A rubber roller is pressed on a driven draw roller by two levers, and this shaft is their common pivot; it makes them move together. Measured from the middle of the machine, it turns in bronze bushes of 30 mm bore that reach from 750 to 780 mm on either side. The levers are 20 mm thick with inner faces at 672 mm, bored 30 mm, and each is driven by an 8 × 7 × 25 mm parallel key. Loose spacers fill the gaps between levers and walls. Each lever loads the shaft crosswise with 1.8 kN. If one of the two air cylinders fails, 74 Nm must pass from one lever to the other. The swing is about 10°. Sixty are needed a year.

Bushes and levers share a 30 mm bore, so one plain diameter runs from end to end. At 29.94 mm it has 0.06 mm of play in the bushes and lets the levers slide on from both ends. It is 1,560 mm long and ends flush with the bushes. Spacers locate the levers, so no shoulders are needed.

The bending moment is 1.8 kN × 83 mm, the distance from lever to bush, or 149 Nm. In the section weakened by a key seat that makes about 67 MPa, which is modest for C45. The 74 Nm adds only 14 MPa of torsion.

Both key seats are 4 mm deep and milled in line, because any angle between them would set the roller askew. They end level with the outer faces of the levers. The shaft is turned, its ends are chamfered 1 mm for entry into the bushes, and it is oiled.

The part in OpenSCAD (millimetres):

```openscad
// Nip shaft.

$fn = 96;

eps = 0.01;
play = 0.06;
seat_fit = 0.02;  // a key in its P9 seat
key_size = [8, 7, 4];  // DIN 6885 for a 30 mm shaft: width, height, depth in shaft
wall_in = 750;
journal_d = 30;
arm_in = 672;
arm_t = 20;
arm_out = arm_in + arm_t;
bush_length = 30;
lever_key = 25;
lever_keys = [-1, 1] * (arm_out - lever_key / 2);
edge = 1;  // chamfer at both ends


// A round piece along z, centred on the origin, chamfered at both ends.
module turned(d, length, edge) {
    r = d / 2;
    h = length / 2;
    rotate_extrude()
        polygon([
            [0, -h], [r - edge, -h], [r, -h + edge],
            [r, h - edge], [r - edge, h], [0, h]
        ]);
}


module key_outline(length, width) {
    hull()
        for (x = [-1, 1] * (length - width) / 2)
            translate([x, 0]) circle(d = width);
}


// The cutter for a key's seat on the +x side, centred at height z.
module keyseat(d, z, length) {
    translate([d / 2 - key_size[2], 0, z])
        rotate([0, 90, 0])
            linear_extrude(key_size[1])
                key_outline(length, key_size[0] - seat_fit);
}


difference() {
    turned(journal_d - play, 2 * (wall_in + bush_length), edge);
    for (z = lever_keys)
        keyseat(journal_d, z, lever_key);
}
```
